A robot's motor driver and converter board sit side by side on a metal plate inside the hull. They need a guard against loose screws, fingers and chafing leads during repairs. The technician should see the boards through it, and take it off with every lead still connected.

From the plate's face, with x to the front and y up:
- Two M3 posts, 30 mm high, at (-43, 0) and (91, 0).
- The boards cover x = -38 to 85.5 and y = -26 to 26. Parts and leads on them reach 28 mm high.
- Leads leave downward, with centre lines between x = -32 and 69, up to 19.5 mm high. Two thin ones leave to the rear at y = 15.5 and 20.5, 12.5 mm high at most.
- Room: x from -53 to 104, y = ±40, height 36 with screw heads. The battery tray stands 50 mm from the plate and comes out before the cover does.

The parts give off several watts, and the temperature may swing by 40 degrees. We need 100 a year.

Clear, tough and made without a mould: that points to 1.5 mm polycarbonate, milled to shape, as a laser scorches its edges, and bent hot over a 2 mm inside radius. Four walls fold down from a roof of 150 x 62 mm, and the corners stay open so that the blank folds freely.

The roof rests on the posts, 30 mm above the plate, which leaves 2 mm over the highest lead. Total height is 31.5 mm.

Closed holes would trap the leads, so they pass through notches that are open at the bottom. The five in the lower wall are 21 mm high, and the one in the rear wall is 10 x 14. The cover then lifts straight off.

A single lower notch of 116 x 21 mm would let a finger in to the terminals, as a finger needs about 12. So tongues down to the plate stand between the five. Three are 11.5 mm wide, at x = -29, 0 and 29, for pairs of thick leads that take up 10.6 mm at most. One of 11.5 mm at x = 57.5 takes three thinner leads, and one of 6 mm at x = 69.5 the last. The three span 12 mm as they lie, so a cable tie just below the cover must draw them together.

27 slots of 1.8 x 34 mm, at a pitch of 4 mm, let warm air out. Nine of 5 x 34 mm would be narrow enough to keep a finger out, though a small screw could still fall through. So could an M3 nut, which is 2.4 mm thick, and the cover is meant to stop both. The 1.8 mm slots stop even an M2 screw, and their area is no smaller.

Polycarbonate grows by about 134 x 0.000065 x 40 = 0.35 mm between the posts. The 4 mm holes give the M3 screws room for that.

The model, in CadQuery:

```python
"""Electronics cover. Sheet with four walls bent down hot. It stands on z = 0, and lifts off the leads, which lie in open notches."""

import cadquery as cq

CLAMP_AT = (-34, 18)
COVER = (150, 62)
COVER_X = 24
COVER_T = 1.5
COVER_R = 2
COVER_POST = (5.5, 30, 8)  # hexagon standoff: across flats, length, depth of its threads
COVER_H = COVER_POST[1] + COVER_T
COVER_HOLE = 4  # the cover grows with heat
COVER_POSTS = [(COVER_X + s * (COVER[0] / 2 - 8), 0) for s in (-1, 1)]
LEAD_NOTCHES = [(-29, 11.5), (0, 11.5), (29, 11.5), (57.5, 11.5), (69.5, 6)]  # in the lower wall: x, width; a finger needs 12
LEAD_NOTCH_H = 21
CLAMP_NOTCH = (10, 14)  # in the rear wall
VENT = (1.8, 34, 0.75)  # stops an M2 screw
VENTS = [(COVER_X + 4 * k, 0) for k in range(-13, 14)]
UP = (True, True, False)

(length, width), bend = COVER, COVER_R + COVER_T
room = (
    cq.Workplane("XY", origin=(COVER_X, 0, 0))
    .box(length - 2 * COVER_T, width - 2 * COVER_T, COVER_H - COVER_T, centered=UP)
    .faces(">Z").edges().fillet(COVER_R)
)
corners = (
    cq.Workplane("XY", origin=(COVER_X, 0, 0))
    .rarray(length, width, 2, 2)
    .rect(2 * bend, 2 * bend)
    .extrude(COVER_H)
)
cover = (
    cq.Workplane("XY", origin=(COVER_X, 0, 0))
    .box(length, width, COVER_H, centered=UP)
    .faces(">Z").edges().fillet(bend)
    .cut(room)
    .cut(corners)
)
for x, notch_width in LEAD_NOTCHES:
    cover = cover.cut(
        cq.Workplane("XY", origin=(x, -width / 2, 0))
        .box(notch_width, 2 * bend, LEAD_NOTCH_H, centered=UP)
    )
cover = cover.cut(
    cq.Workplane("XY", origin=(COVER_X - length / 2, CLAMP_AT[1], 0))
    .box(2 * bend, *CLAMP_NOTCH, centered=UP)
)
vents = (
    cq.Workplane("XY", origin=(0, 0, COVER_H - COVER_T))
    .pushPoints(VENTS)
    .rect(VENT[0], VENT[1])
    .extrude(COVER_T)
    .edges("|Z").fillet(VENT[2])
)
post_holes = (
    cq.Workplane("XY", origin=(0, 0, COVER_H - COVER_T))
    .pushPoints(COVER_POSTS)
    .circle(COVER_HOLE / 2)
    .extrude(COVER_T)
)

result = cover.cut(vents).cut(post_holes)
```
